The fork that carries a robot's hand, 400 a year. Datum: the wrist centre, where the bend axis crosses the forearm's.

Behind: a reducer's output, 110 mm across, seats 246 mm back with eight M5 on 98 mm. Round it the forearm's end, 126 mm across, stops 256 mm back. In front: the hand, 80 mm wide, bends 120° each way and sweeps a radius of 82 mm.

On the bend axis, the right side takes a reducer with a 72 mm spigot, its flange seat 50 mm out, eight M4 on 81 mm. The left takes a bearing 78 x 10 mm, its outer face 54 mm out.

Between lie two mitre gear pairs in grease, their cross shafts 149.7 mm back to the right and 124.7 to the left. Four bearing cartridges with 40 mm spigots carry the shafts. A belt runs forward outside each cheek, pressed in by an idler on one M4, under a cover held by M4 screws, five on the left and six on the right.

To set the zeros, 4 mm gauge pins enter the left cheek, 29 mm ahead and 34.5 mm up, and the rear flange, 240 mm back, on top and on the left.

The load is 16 kg, 200 mm ahead of the datum, in any direction. The part hangs at the arm's end, so keep it light. Scale and spray.

A closed gear room, a neck and a fork in one light piece mean a cored casting. At 400 a year without dies I choose sand casting in A356, treated to T6, laid flat round one core.

The cheeks stand 84 mm apart, 2 mm clear of the hand on each side, and are 12 mm thick. The fork is open to 83 mm behind the bend axis, but for the front cartridge's boss at 79 mm, which the hand doesn't reach at 120°. With the load sideways, the cheeks bend at their root with 157 x 0.283 = 44 N m. Even one section of 102 x 12 mm alone would see only 18 MPa, so stiffness and true seats matter more than strength.

Both sides are milled flat, 54 mm out, and are the datum for what bolts on. The two seats of the bend axis are finished in one set-up, as are those in the neck, because gears and belts depend on them. The two bores on the forearm's axis also let the core's sand out. The gear room has a filler on top and a drain below.

The model, in CadQuery:

```python
"""Wrist body."""

import math
import cadquery as cq

FOREARM_LENGTH = 750
X, Y, Z = cq.Vector(1, 0, 0), cq.Vector(0, 1, 0), cq.Vector(0, 0, 1)
STOCK, DRAFT = 3, 1.5  # on castings
LEAD = 0.5  # lead-in chamfer
PRESS = 0.02
ZERO_PIN, ZERO_BRIDGE = 4, 30
PITCH = {3: 0.5, 4: 0.7, 5: 0.8, 6: 1, 8: 1.25, 10: 1.5, 12: 1.75, 16: 2}
TAP_DRILL = {3: 2.5, 4: 3.3, 5: 4.2, 6: 5, 8: 6.8, 10: 8.5, 12: 10.2, 16: 14}
POINT = math.tan(math.radians(20)) / 2  # length of a 140 degree drill point for each mm of diameter


def seat(origin, way, across=None):
    """A place whose z points along way."""
    return cq.Location(cq.Plane(origin, across or (Y if abs(way.x) > 0.9 else X), way))


def polar(radius, angle):
    return radius * math.cos(math.radians(angle)), radius * math.sin(math.radians(angle))


def circle_of(diameter, count, start=0):
    return [polar(diameter / 2, start + 360 * k / count) for k in range(count)]


def turned(points):
    """The solid of a turned outline of (diameter, z), about z."""
    return cq.Workplane("XZ").polyline([(d / 2, z) for d, z in points]).close().revolve(360, (0, 0, 0), (0, 1, 0)).val()


def rounded_turning(points):
    """A cast round about X, from (x, radius) or (x, radius, corner radius)."""
    sketch = cq.Sketch().polygon([p[:2] for p in [*points, points[0]]])
    for x, y, radius in (p for p in points if len(p) > 2):
        sketch = sketch.vertices(cq.NearestToPointSelector((x, y, 0))).fillet(radius).reset()
    return cq.Workplane("XY").placeSketch(sketch).revolve(360, (0, 0, 0), (1, 0, 0))


def at_points(cutter, place, points):
    return cq.Compound.makeCompound([cutter.moved(place * cq.Location((x, y, 0))) for x, y in points])


def tapped(place, points, d, depth, through=False):
    """Like tapped holes in one face, whose z points out of the metal."""
    shape = [(0, 0), (d, 0), (d, -depth)]
    if through:
        shape += [(0, -depth)]
    else:
        core, drilled = TAP_DRILL[d], depth + 2 * PITCH[d]
        shape += [(core, -depth), (core, -drilled), (0, -drilled - POINT * core)]
    return at_points(turned(shape), place, points)


def zero_hole(place, depth, through=False, d=ZERO_PIN):
    """A reamed hole for a zero pin."""
    core = d - 0.2
    end = [(0, -depth)] if through else [(core, -depth), (0, -depth - POINT * core)]
    return at_points(turned([(0, 0), (d + 0.6, 0), (d, -0.3), (d, -depth), *end]), place, [(0, 0)])


def bore(face, steps, spot=0, height=2 * STOCK):
    """A stepped seat in a face whose z points out of the metal: (diameter, depth) from the mouth in. The face is cut flat over spot, and all that stands up to height above it."""
    shape, top = [(0, height), (spot, height), (spot, 0)] if spot else [(0, 0)], 0
    for d, depth in steps:
        shape, top = [*shape, (d + 2 * LEAD, -top), (d, -top - LEAD), (d, -depth)], depth
    return turned([*shape, (0, -top)]).moved(face)


def cross_section(x, w, h, n, slope):
    """The outline across X at x: w and h are its half width and half height. n: 2 an ellipse, 6 nearly square. Both halves lean in from the middle by slope, the draft."""
    edges = []
    for high in (h, -h):
        lean = min(slope * abs(high), 0.6 * w)
        turns = [k * math.pi / 400 for k in range(401)]
        rise = [abs(math.sin(t)) ** (2 / n) if 0 < k < 400 else 0 for k, t in enumerate(turns)]
        fine = [cq.Vector(x, (w - lean * r) * math.copysign(abs(math.cos(t)) ** (2 / n), math.cos(t)), high * r) for t, r in zip(turns, rise)]
        run = [0]
        for a, b in zip(fine, fine[1:]):
            run.append(run[-1] + (b - a).Length)
        points = [fine[0]]
        for k in range(1, 12):
            s = run[-1] * k / 12
            i = sum(r <= s for r in run) - 1
            points.append(fine[i] + (fine[i + 1] - fine[i]) * ((s - run[i]) / (run[i + 1] - run[i])))
        points.append(fine[-1])
        ways = [cq.Vector(0, -lean, way * high).normalized() * (run[-1] / 12) for way in (1, -1)]
        edges.append(cq.Edge.makeSpline(points, tangents=ways, parameters=list(range(13)), scale=False))
    return cq.Wire.assembleEdges(edges)


def closing(row):
    """Rows that close the front end as a barrel about y."""
    x, w, h, n = row
    return [(x - h * (1 - math.sqrt(1 - f * f)), w, h * f, n) for f in (1, 0.99, 0.97, 0.93, 0.87, 0.8, 0.7, 0.6, 0.5, 0.4, 0.3, 0.2, 0.12)]


def even(rows):
    """Rows at even steps, on curves that pass through the given ones and never overshoot them."""
    steps = [math.hypot(b[0] - a[0], max(abs(b[1] - a[1]), abs(b[2] - a[2]))) for a, b in zip(rows, rows[1:])]
    rates = [[(v - u) / h for u, v in zip(a, b)] for a, b, h in zip(rows, rows[1:], steps)]
    slopes = [rates[0], *([2 * p * q / (p + q) if p * q > 0 else 0 for p, q in zip(a, b)] for a, b in zip(rates, rates[1:])), rates[-1]]
    out, count = [], min(max(round(sum(steps) / 15), 20), 40)
    for i in range(count):
        s, k = i * sum(steps) / (count - 1), 0
        while k < len(steps) - 1 and s > steps[k]:
            s, k = s - steps[k], k + 1
        t, h = s / steps[k], steps[k]
        out.append([(1 + 2 * t) * (1 - t) ** 2 * a + t * (1 - t) ** 2 * h * p + t * t * (3 - 2 * t) * b + t * t * (t - 1) * h * q for a, b, p, q in zip(rows[k], rows[k + 1], slopes[k], slopes[k + 1])])
    return out


def sculpted(rows):
    """A smooth solid along X through rows (x, half width, half height, n)."""
    rows = even(rows)
    near = [(rows[max(k - 1, 0)], rows[min(k + 1, len(rows) - 1)]) for k in range(len(rows))]
    steep = [min(math.hypot(1, abs(b[1] - a[1]) / (b[0] - a[0])), 4) for a, b in near]
    return cq.Solid.makeLoft([cross_section(*r, math.tan(math.radians(DRAFT)) * s) for r, s in zip(rows, steep)])


BEARINGS = {"6001": (12, 28, 8), "6812": (60, 78, 10)}
MITRE_HUB_END = 26.5
SHIM = 0.5
MITRE_BACK = MITRE_HUB_END + SHIM  # where the bearing begins
PULLEY_D = 30.7
BELT_BACK = 2
BELT_SLACK = 0.3  # the wrist's centres are this much short, so that a belt goes on slack with its two pulleys
IDLER_R = BEARINGS["6001"][1] / 2
PLUG_D = 10  # DIN 906 M10 x 1, on the grease rooms

COLLAR_D, COLLAR_X = 126, (462, 494)
J4_UNIT_X = 470
J4_UNIT_FLANGE = 110
J4_UNIT_LONG = 34
J4_ZERO_X = 480
WRIST_ROWS = [(-230, 44, 44, 2), (-212, 46, 46, 2.1), (-192, 56, 53, 2.7), (-160, 66, 58, 3.6), (-125, 68, 59, 4), (-90, 68, 55, 4.4), (-52, 68, 52, 5), (56, 68, 56, 5)]
CHEEK_IN, CHEEK_OUT, THROAT = 42, 54, -83
WRIST_SEAT = J4_UNIT_X + J4_UNIT_LONG - FOREARM_LENGTH
WRIST_SKIRT, WRIST_FLANGE_END = COLLAR_X[1] + 2 - FOREARM_LENGTH, -224
J5_APEX, J6_APEX = BELT_SLACK - 150, BELT_SLACK - 125  # where the cross shafts lie
WRIST_ROOM = [(-182, -46), (-97, -43), (-97, 43), (-182, 46)]
CARTRIDGE_D, CARTRIDGE_SPIGOT, CARTRIDGE_FLANGE = 40, 19, 58
J5_UNIT_Y = -50
J5_UNIT_D = 72
J5_UNIT_FLANGE = 90
CARTRIDGES = [
    seat((J5_APEX, -MITRE_BACK, 0), -Y, Z),
    seat((J6_APEX, MITRE_BACK, 0), Y, Z),
    seat((J6_APEX + MITRE_BACK, 0, 0), X, -Z),
]
NECK_X = J5_APEX - MITRE_BACK
NECK_CARTRIDGE = seat((NECK_X, 0, 0), -X, -Y)
WRIST_PLUGS = [seat((-160, 0, -59), -Z), seat((-114, 0, 59), Z)]
J5_ZERO_AT = (29, 34.5)
NEAR_COVER, FAR_COVER = seat((0, CHEEK_OUT, 0), Y), seat((0, -CHEEK_OUT, 0), -Y)
NEAR_COVER_POINTS = [(-72, 0), (-90, 24.5), (-90, -24.5), (-104, 39), (-104, -39)]
FAR_COVER_POINTS = [(x, way * z) for x, z in ((-52, 38), (-106, 39), (-160, 34)) for way in (-1, 1)]
IDLER_THROW = 2.5
J5_IDLER, J6_IDLER = [(x + IDLER_THROW, PULLEY_D / 2 + BELT_BACK + IDLER_R - push) for x, push in ((-78, 8), (-45, 7))]


def cartridge_bore(place, deep, spot=0):
    steps = [(CARTRIDGE_FLANGE + 2, deep)] * (deep > 0) + [(CARTRIDGE_D, deep + CARTRIDGE_SPIGOT + 2)]
    return bore(place * cq.Location((0, 0, CARTRIDGE_SPIGOT + deep)), steps, spot)


CHEEK_SINK = CHEEK_OUT - MITRE_BACK - CARTRIDGE_SPIGOT
WRIST_BORES = [
    # near
    cartridge_bore(CARTRIDGES[1], CHEEK_SINK),
    bore(NEAR_COVER, [(BEARINGS["6812"][1] - PRESS, BEARINGS["6812"][2]), (J5_UNIT_D + 2, 16)]),
    # far
    cartridge_bore(CARTRIDGES[0], CHEEK_SINK),
    bore(FAR_COVER, [(J5_UNIT_FLANGE + 1, CHEEK_OUT + J5_UNIT_Y), (J5_UNIT_D, 16)]),
    # front
    cartridge_bore(CARTRIDGES[2], 0, CARTRIDGE_FLANGE + 4),
    # rear
    bore(seat((WRIST_SKIRT, 0, 0), -X), [(J4_UNIT_FLANGE, WRIST_SEAT - WRIST_SKIRT)], COLLAR_D + 10, 10),
    cartridge_bore(NECK_CARTRIDGE, NECK_X - CARTRIDGE_SPIGOT - WRIST_SEAT),
]
WRIST_SIDE_END = -215
WRIST_HOLES = [
    tapped(seat((WRIST_SEAT, 0, 0), -X), circle_of(98, 8, 22.5), 5, 12),
    tapped(seat((0, J5_UNIT_Y, 0), -Y), circle_of(81, 8, 0), 4, 11, True),
    *[tapped(place * cq.Location((0, 0, CARTRIDGE_SPIGOT)), circle_of(49, 3, 0), 4, 10) for place in (*CARTRIDGES, NECK_CARTRIDGE)],
    tapped(NEAR_COVER, NEAR_COVER_POINTS[:1], 4, 15, True),
    tapped(NEAR_COVER, NEAR_COVER_POINTS[1:], 4, 11),
    tapped(FAR_COVER, FAR_COVER_POINTS[:2], 4, 15, True),
    tapped(FAR_COVER, FAR_COVER_POINTS[2:], 4, 11),
    tapped(FAR_COVER, [J5_IDLER], 4, 15, True),
    tapped(NEAR_COVER, [J6_IDLER], 4, 15, True),
    zero_hole(seat((J5_ZERO_AT[0], CHEEK_OUT, J5_ZERO_AT[1]), Y), CHEEK_OUT - CHEEK_IN, True),
]
J4_ZERO_AT = J4_ZERO_X + ZERO_BRIDGE - FOREARM_LENGTH
WRIST_PORTS = [
    *[tapped(place, [(0, 0)], PLUG_D, 17, True) for place in WRIST_PLUGS],
    zero_hole(seat((J4_ZERO_AT, 0, COLLAR_D / 2 - 0.5), Z), 6),
    zero_hole(seat((J4_ZERO_AT, COLLAR_D / 2 - 0.5, 0), Y), 6),  # the second checks a quarter turn
]


def wrist_skin():
    side, lean = CHEEK_OUT + STOCK - 1, 70 * math.tan(math.radians(DRAFT))
    sides = (
        cq.Workplane("YZ", origin=(-260, 0, 0))
        .polyline([(side, -70), (side + lean, 0), (side, 70), (-side, 70), (-side - lean, 0), (-side, -70)])
        .close()
        .extrude(340)
    )
    fork = (
        cq.Workplane("XY", origin=(THROAT + 100, 0, 0))
        .placeSketch(cq.Sketch().rect(200, 2 * CHEEK_IN).vertices().fillet(5))
        .extrude(70, taper=-1)
        .mirror("XY", union=True)
    )
    collar = rounded_turning([(WRIST_SKIRT - STOCK - 3, 0), (WRIST_SKIRT - 2, COLLAR_D / 2 - 0.5), (WRIST_FLANGE_END - 3, COLLAR_D / 2 - 0.5, 8), (WRIST_FLANGE_END + 4, 43), (WRIST_FLANGE_END + 4, 0)])
    nose = J6_APEX + MITRE_BACK + CARTRIDGE_SPIGOT + 2
    boss = rounded_turning([(THROAT - 4, 0), (THROAT - 4, CARTRIDGE_FLANGE / 2 + 3), (nose, CARTRIDGE_FLANGE / 2 + 1), (nose + 1.5, 0)])
    body = cq.Workplane(obj=sculpted(WRIST_ROWS[:-1] + closing(WRIST_ROWS[-1])))
    return body.intersect(sides).cut(fork).union(collar).union(boss)


def wrist_room():
    hole = CARTRIDGE_D / 2 - STOCK
    block = (
        cq.Workplane("XZ")
        .placeSketch(cq.Sketch().polygon([*WRIST_ROOM, WRIST_ROOM[0]]).vertices().fillet(12))
        .extrude(32, taper=DRAFT)
        .mirror("XZ", union=True)
        .faces("<Y or >Y")
        .edges()
        .fillet(8)
    )
    neck = rounded_turning([(WRIST_SKIRT - 8, 0), (WRIST_SKIRT - 8, CARTRIDGE_FLANGE / 2 - 2), (-199, CARTRIDGE_FLANGE / 2 - 2, 3), (-199, hole), (THROAT + 10, hole), (THROAT + 10, 0)])
    return block.union(neck)


wrist = wrist_skin().cut(wrist_room())

# the sides are machined flat
side_cut = cq.Workplane("XY").box(290, 6, 140).edges("|Y").fillet(10)
for way in (1, -1):
    wrist = wrist.cut(side_cut.translate((WRIST_SIDE_END + 145, way * (CHEEK_OUT + 3), 0)))

for cutter in [*WRIST_BORES, *WRIST_HOLES, *WRIST_PORTS]:
    wrist = wrist.cut(cutter)

result = wrist
```
